The backbone of a monorail carrier's upper frame hangs from two trolleys and carries a chain hoist, the lifted load and a control box. Forty are made a year, for indoor use.

Positions are along the track, from midway between the two lifting chains:
- Trolley joints on top at -830 and +470; each is a pair of 20 mm lugs with a 58 mm gap.
- Hoist below at -1,125, hung from a welded block 120 mm wide and 90 mm long.
- Lifting chains, 7.4 kN each, at -730 and +730. They run from the hoist over sheaves in a beam welded underneath, which takes their pull along the track.
- Side members 100 mm high, welded on both sides at ±600.
- Control box plate at +780.
- Distance sensor on top at -1,120, with M6 screws 40 mm either side of that.
- M5 earth screw on top at -680.

The hoist's block sets the width: a 120 mm bar backs it from side to side. I use 120 x 120 x 5 mm S235 hollow section, sawn to length. Being closed, it also resists twisting when the load swings sideways, which an I-beam would do poorly.

The lifted load bends it most at the +470 trolley, where one chain overhangs by 260 mm: 7.4 kN x 260 mm = 1.92 kN m. With a section modulus of about 81,000 mm³ that is 24 MPa. The corner radius of 10 mm leaves a flat 100 mm high, just enough for the side members. The welds above and below them run onto the rounding, which falls away by only 0.5 mm over a 3 mm weld.

The bar is 1,956 mm long. It ends at the control box plate, and at -1,176, which is 6 mm beyond the hoist's block and 16 mm beyond the last sensor screw. The sensor and earth screws go into threads tapped straight into the 5 mm wall, since nuts inside a closed bar could not be reached.

The part in CadQuery (millimetres):

```python
"""Load bar. z runs along it from its hoist end, which is at -1,176 on the track, toward the control box plate; y points up."""

import cadquery as cq

SIDES = (-1, 1)

NOSE_Y = -1176
LOAD_BAR = (120, 120, 5, 1956)
SENSOR_Y, SENSOR_SCREW = -1120, 40
FRAME_EARTH_Y = -680

w, h, wall, length = LOAD_BAR


def hollow_section(w, h, wall, length):
    outside = cq.Workplane("XY").rect(w, h).extrude(length).edges("|Z").fillet(2 * wall)
    inside = (
        cq.Workplane("XY")
        .rect(w - 2 * wall, h - 2 * wall)
        .extrude(length)
        .edges("|Z")
        .fillet(wall)
    )
    return outside.cut(inside)


holes = (
    cq.Workplane("XZ", origin=(0, h / 2, 0))
    .pushPoints([(0, FRAME_EARTH_Y - NOSE_Y)])
    .circle(5 / 2)
    .extrude(wall)
    .pushPoints([(0, SENSOR_Y - NOSE_Y + s * SENSOR_SCREW) for s in SIDES])
    .circle(6 / 2)
    .extrude(wall)
)

result = hollow_section(w, h, wall, length).cut(holes)
```
